A surgeon's gloved forefinger turns the shaft of a laparoscopic instrument with this knob, against about 70 N·mm of detent torque. Measured forward from its rear face, it covers a fixed disc, 20.5 mm across and 2.5 mm thick, then a hub 17.9 mm across from 2.8 to 27 mm, then the 10 mm shaft. It also has to keep a clip, 17.7 mm across, from sliding out of the hub at 11 to 12.5 mm. A water port 7.4 mm across stands out radially at 22.5 mm and turns with the hub; its spanner collar, 9 mm across, begins 11.1 mm from the axis. The knob goes on from the front, before the port. It must show the clip size by colour through 200 steam cycles at 134 °C. Yearly need: 1,500.

Colour that must outlast steam should go right through the material, so the knob is PPSU. Four lobes reach 18.8 mm from the axis, with valleys at 12.2 mm, and give the finger something to push. At 18.8 mm the detent torque takes under 4 N.

The lobes are nearly 10 mm thick over the hub, which would sink and void in a mould. I turn the body and its stepped bore from rod and mill the flutes. These run straight along the axis, so a cutter passes through from end to end. Their edges are rounded at 1.5 mm.

The 18 mm bore slides over the hub and shuts the clip in. A 21 mm recess clears the fixed disc. One lobe is cut flat 11 mm from the axis, with a 7.5 mm hole through it. The port passes through this hole, which keys the knob and holds it lengthwise, so it needs no other fastening.

The model, in CadQuery:

```python
"""Knob."""

from math import sqrt
import cadquery as cq

SHAFT_D = 10
KNOB_L, KNOB_R, KNOB_CROWN, KNOB_HEEL, KNOB_NOSE = 30.5, 18.8, 37, 4.5, 1.5
FLUTES, FLUTE_R, VALLEY_R, BLEND = 4, 22, 12.2, 1.5
PORT_X, FLAT_Z, FLAT_TO = -22.5, 11, -16.5
PORT_HOLE = 7.5
DISC_D = 20.5
DISC_GAP = 0.3
DISC_T = 2.5
HUB_D = 18
HUB_TO = -27
HUB_X = -DISC_T - DISC_GAP
KNOB_BORE = [(0, DISC_D + 0.5), (HUB_X - DISC_GAP, DISC_D + 0.5), (HUB_X - DISC_GAP, HUB_D), (HUB_TO - DISC_GAP, HUB_D),
             (HUB_TO - DISC_GAP, SHAFT_D + 1.3), (HUB_TO - DISC_GAP - 0.5, SHAFT_D + 0.3), (-KNOB_L, SHAFT_D + 0.3)]


def turned(outline):
    """A solid of revolution about X from (place, diameter) pairs."""
    return (
        cq.Workplane("XY")
        .polyline([(place, d / 2) for place, d in outline])
        .close()
        .revolve(360, (0, 0, 0), (1, 0, 0))
    )


def knob_side():
    """Half of the knob's section, as turned."""
    # The nose radius touches the crown arc from inside and the end face
    crown_y = KNOB_R - KNOB_CROWN
    nose_dx = KNOB_L - KNOB_NOSE - KNOB_HEEL
    nose_dy = sqrt((KNOB_CROWN - KNOB_NOSE) ** 2 - nose_dx**2)
    reach = KNOB_CROWN / (KNOB_CROWN - KNOB_NOSE)
    return (
        cq.Workplane("XZ")
        .moveTo(0, 0)
        .lineTo(0, KNOB_R - KNOB_HEEL)
        .tangentArcPoint((-KNOB_HEEL, KNOB_R), relative=False)
        .tangentArcPoint((-KNOB_HEEL - nose_dx * reach, crown_y + nose_dy * reach), relative=False)
        .tangentArcPoint((-KNOB_L, crown_y + nose_dy), relative=False)
        .lineTo(-KNOB_L, 0)
        .close()
    )


def knob_body():
    flutes = (
        cq.Workplane("YZ")
        .polarArray(VALLEY_R + FLUTE_R, 180 / FLUTES, 360, FLUTES)
        .circle(FLUTE_R)
        .extrude(-KNOB_L)
    )
    return (
        knob_side()
        .revolve(360, (0, 0, 0), (1, 0, 0))
        .cut(flutes)
        .faces("%CYLINDER")
        .edges()
        .fillet(BLEND)
    )


flat = cq.Workplane("XY", origin=(FLAT_TO - KNOB_L, 0, FLAT_Z)).box(
    KNOB_L, 2 * KNOB_R, KNOB_R, centered=(False, True, False)
)
port = cq.Workplane("XY").center(PORT_X, 0).circle(PORT_HOLE / 2).extrude(KNOB_R)

knob = (
    knob_body()
    .cut(turned([(0, 0), *KNOB_BORE, (-KNOB_L, 0)]))
    .cut(flat)
    .cut(port)
)

result = knob
```
